The last axis of a welding robot ends in this piece, which holds the torch and lets its 40 mm hose pass through the middle. Distances are in mm behind the tool face.

- Tool side: ISO 9409-1-63-4-M6 hole pattern; brackets centre on an 80 h8 rim.
- Crossed roller bearing: bore 60, from 20 to 28.
- Drive gear, fixed: bore 58, from 28 to 35.
- Loose half-gear: bore 56, 3 wide, from 37.6. It must turn freely but not slide off. A C-spring, 2.5 thick, lies between it and the drive gear.
- Seal lip: 55 across, between 44 and 49.
- The fixed cap round the rim has an 81 recess, from 6.5 to 12.5. Its six M3 screws, on an 83 circle, go in after this piece is in place.
- Load: 5 kg, 100 in front and 60 off axis; 16 N m peak drive torque.
- The zero position must be checkable with a 3 mm pin. The cap has one half of the pin's hole, centred on an 80 circle; at zero it lies opposite the tool's pin hole.
- 400 a year.

Flange and hollow shaft are one turned piece, so no screwed joint is needed between them. The bore is 50, which leaves 5 mm round the hose. It takes the place of the standard's centre recess.

The outside steps down toward the tail: 80, 65, 60, 58, 56, 55. Each part slides over the smaller steps and stops at its own seat. The bearing is held between the 65 shoulder and the gear, which is shrunk on with 0.06 mm. The loose half-gear has 0.03 mm of play and a snap ring behind it.

Only 2.5 mm of wall remains at the tail and 1.9 under the snap-ring groove, so I choose 42CrMo4. The bearing seat is ground.

The 12 mm flange takes M6 threads 8 deep and a 6 mm pin hole. Six scallops in the rim let the cap's screws and key pass. A half-round notch takes the zero pin.

The part in CadQuery (millimetres):

```python
"""Tool flange. In one piece with the hollow shaft of the last axis, A6.

z points to the tool: the tool face is at z = 80 and the tail ends at z = 28.
"""

import cadquery as cq


def flared(d, low, high, c=1):
    """Profile of a bore with both mouths chamfered."""
    return [(d / 2 + c, low), (d / 2, low + c), (d / 2, high - c), (d / 2 + c, high)]


FLANGE_X = 80
PITCH = {6: 1}
LEAD = 0.5
BEARING_FIT = 0.01
SLIDE = 0.03
HUB_PRESS = 0.06
CLIP_PLAY = 0.1
PASSAGE = 50  # for the torch hose
TOOL_WHEEL_WIDTH = 6
SPLIT_WHEEL_WIDTH = 3
HEAD_X = (27, 58)
BEARINGS = {"A6": (60, 67.8, 76, 8)}
WHEEL_CLIP = (53.8, 58.4, 1.5)
A6_BEARING_X, FLANGE_TAIL, FLANGE_SHOULDER, WHEEL_SEAT, SPLIT_SEAT = 52, 55, 65, 58, 56
A6_WHEEL_X = A6_BEARING_X - 1 - TOOL_WHEEL_WIDTH
SPRING_T = 2.5
SPLIT_X = A6_WHEEL_X - SPRING_T - CLIP_PLAY - SPLIT_WHEEL_WIDTH
WHEEL_CLIP_X = SPLIT_X - WHEEL_CLIP[2]
HEAD_PCD = 83
FLANGE_D, FLANGE_T, FLANGE_PCD = 80, 12, 63  # ISO 9409-1-63-4-M6, centred on its rim; the hose's way takes the place of the recess
# diameter and depth of the holes in the tool face
FLANGE_ZERO = (3, FLANGE_T)
TOOL_THREADS = (6, 8)
TOOL_PIN = (6, 7)
FLANGE_SCALLOPS = (6, FLANGE_T)  # the cap's screws pass here
FLANGE_BACK, FLANGE_STEP = HEAD_X[0] + 1, SPLIT_X + CLIP_PLAY / 2
FLANGE_OUTSIDE = [(FLANGE_TAIL / 2 - 0.7, FLANGE_BACK), (FLANGE_TAIL / 2, FLANGE_BACK + 2), (FLANGE_TAIL / 2, FLANGE_STEP),
                  ((SPLIT_SEAT - SLIDE) / 2, FLANGE_STEP + LEAD), ((SPLIT_SEAT - SLIDE) / 2, A6_WHEEL_X - 1), (WHEEL_SEAT / 2 - 0.3, A6_WHEEL_X - 1),
                  ((WHEEL_SEAT + HUB_PRESS) / 2, A6_WHEEL_X), ((WHEEL_SEAT + HUB_PRESS) / 2, A6_BEARING_X + 0.2), (BEARINGS["A6"][0] / 2 - 0.3, A6_BEARING_X + 0.2),
                  ((BEARINGS["A6"][0] + BEARING_FIT) / 2, A6_BEARING_X + 0.7), ((BEARINGS["A6"][0] + BEARING_FIT) / 2, A6_BEARING_X + BEARINGS["A6"][3]),
                  (FLANGE_SHOULDER / 2, A6_BEARING_X + BEARINGS["A6"][3]), (FLANGE_SHOULDER / 2, FLANGE_X - FLANGE_T), (FLANGE_D / 2 - LEAD, FLANGE_X - FLANGE_T),
                  (FLANGE_D / 2, FLANGE_X - FLANGE_T + LEAD), (FLANGE_D / 2, FLANGE_X - LEAD), (FLANGE_D / 2 - LEAD, FLANGE_X)]
FLANGE_INSIDE = flared(PASSAGE, FLANGE_BACK, FLANGE_X)


def tool_face(body):
    return body.faces(">Z").workplane(origin=(0, 0, FLANGE_X))


def tap(points, d, depth):
    """Blind threads, drilled two pitches deeper."""
    return points.cboreHole(d - PITCH[d], d, depth, depth + 2 * PITCH[d])


clip_groove = (
    cq.Workplane("XY", origin=(0, 0, WHEEL_CLIP_X - CLIP_PLAY / 2))
    .circle(WHEEL_CLIP[0] / 2 + 4)
    .circle(WHEEL_CLIP[0] / 2)
    .extrude(WHEEL_CLIP[2] + CLIP_PLAY)
)

flange = (
    cq.Workplane("XZ")
    .polyline(FLANGE_OUTSIDE + FLANGE_INSIDE[::-1])
    .close()
    .revolve(360, (0, 0, 0), (0, 1, 0))
    .cut(clip_groove)
)
flange = tool_face(flange).pushPoints([(FLANGE_PCD / 2, 0)]).hole(*TOOL_PIN)
flange = tool_face(flange).polarArray(HEAD_PCD / 2, 30, 360, 6).hole(*FLANGE_SCALLOPS)
flange = tool_face(flange).pushPoints([(-FLANGE_D / 2, 0)]).hole(*FLANGE_ZERO)
flange = tap(tool_face(flange).polarArray(FLANGE_PCD / 2, 45, 360, 4), *TOOL_THREADS)

result = flange
```
